- Rear wheel of a rubberless plastic track: it turns the track round, tensions it and carries weight.
- All widths are from the track's middle plane, inward negative.
- Track: 23 mm wide, bent round a 30 mm radius, with guide horns 5 mm wide and 4 mm high on its middle line.
- Axle: fixed, 8 mm journal, for two bearings of 8 × 16 × 5 mm with outer faces at -8 and +8 mm.
- Toothed disc: bears at -12 mm, 4.76 mm thick, with a 24 mm centre bore, three 3.4 mm holes on a 37 mm circle and six 10 mm holes on a 40 mm circle.
- Radial load up to about 170 N: 78 N in each track run, plus half the robot's weight.
- Indoor use with powder dust. Ten a year.

The load is small, so the wheel is mostly a matter of running true at low mass. It is turned from 6061-T6 bar, 60 mm in diameter and 24 mm wide without its pilot.

A 7 mm groove in the middle clears the 5 mm horns. It goes down to a 22 mm core, much deeper than the horns need, which takes out metal and leaves two rims on a hub. The outer face is dished by 4 mm, and six 10 mm holes run through wheel and disc, also for mass.

The bearings go in from both sides against a shoulder 6 mm wide and 13.5 mm in bore, which sets their distance. Where the groove overlaps them, the core is still 3 mm thick. The seats are 0.01 mm under the bearings' outside, for a light press fit.

On the inner side a 23.96 mm pilot centres the toothed disc, and three M3 threads hold it. Pilot and inner seat are cut in one setting, so the teeth run true with the bearings.

The model, in CadQuery:

```python
"""Idler. Twin-row drum with a seat for a 688 bearing on each side.
z = 0 is its outer face, 12 mm outside the track's middle plane, and z falls inward.
TRACK_IN and the other places across the track are measured out from the robot's middle; along() turns them into z."""

import math
import cadquery as cq

TRACK_IN = 120
TRACK_OUT = 143
TRACK_MID = (TRACK_IN + TRACK_OUT) / 2
DRUM_R = 30
DISC_T = 4.76
WHEEL_IN, WHEEL_OUT, GROOVE_W = TRACK_IN - 0.5, TRACK_OUT + 0.5, 7  # the faces of every wheel, on which the discs bear
DISC_IN = WHEEL_IN - DISC_T
DISC_PCD, DISC_SCREWS, PILOT_BORE = 37, 3, 24  # of an idler's disc
RIM, CORE_D, IDLER_RELIEF = 2, 22, 18
IDLER_EYE_D, IDLER_EYE_PCD, IDLER_EYES = 10, 40, 6  # in the idler's disc too
WHEEL_BEARING = (8, 16, 5, 10.6)  # 688: bore, outside, width, inner ring
SEAT_IN, SEAT_OUT, SHOULDER_D = TRACK_MID - 8, TRACK_MID + 8, 13.5  # a wheel's bearings go in from both sides, against a shoulder between them
SEAT_PRESS = 0.01  # outer rings sit in N7 seats; inner rings slide on
EDGE = 0.5  # lead-in chamfers


def polar(r, degrees):
    return r * math.cos(math.radians(degrees)), r * math.sin(math.radians(degrees))


def section(profile):
    """The half section of a turned piece, from (diameter, z) points."""
    return cq.Workplane("XZ").polyline([(d / 2, z) for d, z in profile]).close()


def along(x):
    return x - WHEEL_OUT


GROOVE = along(TRACK_MID + GROOVE_W / 2), along(TRACK_MID - GROOVE_W / 2)
PILOT_D = PILOT_BORE - 0.04
WHEEL_SEAT_D = WHEEL_BEARING[1] - SEAT_PRESS


def dish(d, floor, bore, face=0.0, way=-1):
    """From the rim's lip down to the floor of a dished face and into its bore."""
    return [(d + 2 * EDGE, face), (d, face + way * EDGE), (d, floor), (bore + EDGE, floor), (bore, floor + way * EDGE / 2)]


def seat(d, floor, bore, width, shoulder, face=0.0, way=-1):
    """The same, and on down a bearing's seat to its shoulder."""
    return dish(d, floor, bore, face, way) + [(bore, floor + way * width), (shoulder, floor + way * width)]


def tread(d, end):
    return [(d - 2 * EDGE, 0), (d, -EDGE), (d, end + EDGE), (d - 2 * EDGE, end)]


def neck(d, root, end):
    """A pilot for a disc."""
    return [(d, root), (d, end + EDGE), (d - 2 * EDGE, end)]


def outer_seat(d):
    return seat(d - 2 * RIM, along(SEAT_OUT), WHEEL_SEAT_D, WHEEL_BEARING[2], SHOULDER_D)


def inner_seat(d, face):
    return seat(d, along(SEAT_IN), WHEEL_SEAT_D, WHEEL_BEARING[2], SHOULDER_D, face, 1)


DISC_HOLES = [polar(DISC_PCD / 2, 60 + k * 360 / DISC_SCREWS) for k in range(DISC_SCREWS)]
IDLER_EYE_ATS = [polar(IDLER_EYE_PCD / 2, (k + 0.5) * 360 / IDLER_EYES) for k in range(IDLER_EYES)]

inner, end = along(WHEEL_IN), along(DISC_IN)

drum = section(
    tread(2 * DRUM_R, inner) + neck(PILOT_D, inner, end) + inner_seat(IDLER_RELIEF, end) + outer_seat(2 * DRUM_R)[::-1]
).revolve(360, (0, 0, 0), (0, 1, 0))

groove = (
    cq.Workplane("XY", origin=(0, 0, GROOVE[1]))
    .circle(DRUM_R + 1)
    .circle(CORE_D / 2)
    .extrude(GROOVE[0] - GROOVE[1])
)
screw_holes = (
    cq.Workplane("XY", origin=(0, 0, inner))
    .pushPoints(DISC_HOLES)
    .circle(3 / 2)
    .extrude(TRACK_MID - WHEEL_IN)
)
eyes = cq.Workplane("XY").pushPoints(IDLER_EYE_ATS).circle(IDLER_EYE_D / 2).extrude(end)

result = drum.cut(groove).cut(screw_holes).cut(eyes)
```
